A small gear motor that pulls cover film lies in a shallow bed and has to be held down. Where this part crosses it, the motor's can is 12 mm wide, with a flat top. Two bosses with M2 threads stand beside it, 9.5 mm to each side of its axis, their tops 5.7 mm below the motor's top.

A plastic cover leaves 0.8 mm above the motor. The bed takes the thrust along the axis; the worm on the shaft also tries to lift and roll the motor with up to 5 N, reversing as the motor starts and stops. The motor must not rattle, and its height varies a little from piece to piece. 4,000 feeders are built each year.

Only 0.8 mm is free above the motor, so the strap is thin: 304 sheet of 0.5 mm, which leaves 0.3 mm under the cover. It is laser-cut and bent into a saddle, 7 mm wide.

Inside, the saddle measures 12 mm, the width of the can, so its legs hold the motor sideways, while its flat roof on the can's flat top keeps it from rolling. The legs are deliberately short. With the roof resting on the motor, the feet still stand 0.5 mm above their bosses. The screws pull them down, so the strap always presses on the motor, also on one that is slightly low. Feet that touched their bosses first would leave such a motor loose.

Each foot has a 2.2 mm hole, 9.5 mm from the middle, and ends 2.5 mm beyond it. The inside bends have a radius of 0.5 mm, equal to the sheet.

CAD program (CadQuery, mm):

```python
"""Motor strap."""

import cadquery as cq

CLEAR = {1.6: 1.8, 2: 2.2, 2.5: 2.7, 3: 3.2, 4: 4.3}
FILM_MOTOR_W = 6.2
N30_W = 12
N30_H = 10
STRAP_WIDTH = 7
STRAP_T = 0.5
STRAP_W = 5.5
STRAP_REACH = 9.5
STRAP_GAP = 0.5  # under its feet, so that the screws draw it down on the motor
STRAP_FOOT_W = STRAP_W + STRAP_GAP

t, rise = STRAP_T, FILM_MOTOR_W + N30_H / 2 - STRAP_FOOT_W
end, inner, outer = STRAP_REACH + 2.5, N30_W / 2, N30_W / 2 + t
side = [(end, 0), (end, t), (outer, t), (outer, rise + t)]
under = [(-inner, 0), (-inner, rise), (inner, rise), (inner, 0)]

strap = (
    cq.Workplane("YZ")
    .polyline([*side, *[(-y, z) for y, z in side[::-1]], *under])
    .close()
    .extrude(STRAP_WIDTH / 2, both=True)
)

# The inside of each bend, then the outside
strap = (
    strap.edges("|X")
    .filter(lambda e: abs(e.Center().y) < outer + t and t / 2 < e.Center().z < rise + t / 2)
    .fillet(t)
)
strap = (
    strap.edges("|X")
    .filter(lambda e: abs(e.Center().y) < outer + t and not t / 2 < e.Center().z < rise + t / 2)
    .fillet(2 * t)
)

holes = (
    cq.Workplane("XY")
    .pushPoints([(0, -STRAP_REACH), (0, STRAP_REACH)])
    .circle(CLEAR[2] / 2)
    .extrude(t)
)

result = strap.cut(holes)
```
